Two equal plates form the frame of a casting tong, and the jaws swing between them. From the middle of the line joining the jaw pivots, those pivots lie 292 mm to each side, in welded bosses 120 mm across. A round flange 520 mm in diameter lies on top, 332 mm up. When the jaws grip, they push the pivots apart with up to 125 kN per plate. A casting held out level adds up to 14 kNm of tilt at the flange, shared by the two plates, whose middles are 210 mm apart. Casting and jaws weigh about 13 kN, and with one plate under the other they rest sideways on the lower plate's bosses alone. Two 40 mm pins inside must be fitted from outside, at 218 mm right and 82 mm down, and at 218 mm left and 82 mm up. Hot, sandy work; 40 plates a year.

The weight, not the grip, stresses this plate most. Held out level, 13 kN bends the lower plate sideways, 332 mm from the flange: 4.3 kNm, or 4,300,000 / (360 × 30² / 6) = 80 MPa at its top. The rest of the tilt puts (14 − 4.3) / 0.21 = 46 kN on each plate, which adds 4 MPa there. The grip pulls 125 kN across the lower part. I use 30 mm S355, which yields at 345 MPa, welded to the flange through its full thickness, with 115 mm radii round the pivots. That leaves about 55 mm of steel outside each boss. The outline narrows to 360 mm at the top, to fit under the flange.

Six 80 mm holes in two columns save about 7 kg a plate. Through one column, 207 mm of depth remains. The pull gives 125,000 / (207 × 30) = 20 MPa there, and because it acts below the section's middle, bending brings the lower edge to about 40 MPa.

Two 46 mm holes let the 40 mm pins in with the jaws in place. The lower one leaves only 10 mm of steel to the plate's edge, its narrowest place. The whole outline is cut in one operation, and the bosses are bored in line after welding.

The model, in CadQuery:

```python
"""Tong plate, drawn lying flat: x runs to the right and y up the tong, from the middle of the line joining the jaw pivots."""

import math
import cadquery as cq


def polar(r, angle, about=(0, 0)):
    return about[0] + r * math.cos(math.radians(angle)), about[1] + r * math.sin(math.radians(angle))


JAW_PIVOT = 292
LINK_BOSS = 120
WELD_GAP = 0.1  # cut holes are dressed to take their boss, and the weld, in a bevel from each side, bridges what is left
EDGE_BREAK = 0.5  # on the cut edges that a hand meets; small pieces are tumbled instead
TONG_T = 30
TONG_TOP = 332
TONG_NECK = 180
TONG_LOBE = 115
TONG_PORTS, TONG_PORT = [(x, z) for x in (-68, 68) for z in (240, 110, -20)], 80
TIMING_AT = (-74, 82)
TIMING_PINS = [(s * (JAW_PIVOT + TIMING_AT[0]), -s * TIMING_AT[1]) for s in (1, -1)]
TIMING_PORT = 46  # the pins go in through these

# where the right flank, from the corner of the neck, touches its lobe
dx, dy = TONG_NECK - JAW_PIVOT, TONG_TOP
flank_angle = math.degrees(math.atan2(dy, dx) - math.acos(TONG_LOBE / math.hypot(dx, dy)))
flank_x, flank_y = polar(TONG_LOBE, flank_angle, (JAW_PIVOT, 0))

piece = (
    cq.Workplane("XY")
    .moveTo(TONG_NECK, TONG_TOP)
    .lineTo(-TONG_NECK, TONG_TOP)
    .lineTo(-flank_x, flank_y)
    .tangentArcPoint((-JAW_PIVOT, -TONG_LOBE), relative=False)
    .lineTo(JAW_PIVOT, -TONG_LOBE)
    .tangentArcPoint((flank_x, flank_y), relative=False)
    .close()
    .extrude(TONG_T)
)
piece = (
    piece.faces(">Z")
    .workplane(origin=(0, 0, 0))
    .pushPoints(TONG_PORTS)
    .hole(TONG_PORT)
    .faces(">Z")
    .workplane(origin=(0, 0, 0))
    .pushPoints(TIMING_PINS)
    .hole(TIMING_PORT)
)
piece = piece.faces("|Z").edges().chamfer(EDGE_BREAK)

# the boss holes keep their sharp edges
result = (
    piece.faces(">Z")
    .workplane(origin=(0, 0, 0))
    .pushPoints([(-JAW_PIVOT, 0), (JAW_PIVOT, 0)])
    .hole(LINK_BOSS + 2 * WELD_GAP)
)
```
